On top of a robot vacuum, a dark oval window covers three signal lamps and a touch key. It is glued to a flat seat inside a frame with round ends, whose opening is 212 × 84 mm and whose rim stands 2.4 mm above the seat. Measured forward from the oval's centre, on its long axis, three light pipes of 3 mm diameter come up at 65, 78 and 92 mm and have to be held by the panel. Round the foremost, a sensing spring of 7.4 mm diameter touches the panel from behind, and must feel a finger through it. The panel is wiped with damp cloths and knocked by furniture; 100,000 are needed a year.

The key senses through the panel, so the panel has to be an insulator and fairly thin. I choose 2 mm polycarbonate sheet: it takes knocks, and it leaves the frame's rim 0.4 mm proud to guard the edge.

The shape is flat with straight edges, so a router cuts it from sheet: the outline of some 520 mm takes about 10 s at 3 m/min, and the three holes are drilled and reamed in the same clamping. A steel-rule die would be quicker, but it holds only some 0.2 mm and leaves the edges of 2 mm sheet aslant, which is too coarse for the gap in the frame and for holes that grip. 

The outline is 211.7 × 83.7 mm, which leaves 0.15 mm all round in the frame. The three holes are 2.96 mm for 3 mm pipes, so the pipes press in and stay without glue, and their ends show as round lamps. The foremost hole also marks the place of the key, because the spring stands round that pipe.

The part in CadQuery (millimetres):

```python
"""Oval panel. Its underside lies on z = 0 and +y is forward; the oval's centre is at y = 5, so the lamps' y is 5 more than their distance from it."""

import cadquery as cq

PLATE_T = 2
OVAL_W, OVAL_ENDS, TRIM_W = 90, ((0, -59), (0, 69)), 3
LAMPS, PIPE_D = [(0, 70), (0, 83), (0, 97)], 3  # battery, Wi-Fi and start

width = OVAL_W - 2 * TRIM_W - 0.3
back, front = OVAL_ENDS[0][1], OVAL_ENDS[1][1]

result = (
    cq.Workplane("XY")
    .pushPoints([(0, (back + front) / 2)])
    .slot2D(front - back + width, width, 90)
    .extrude(PLATE_T)
    .faces(">Z")
    .workplane(origin=(0, 0, 0))
    .pushPoints(LAMPS)
    .hole(PIPE_D - 2 * 0.02)  # the light pipes press into these
)
```
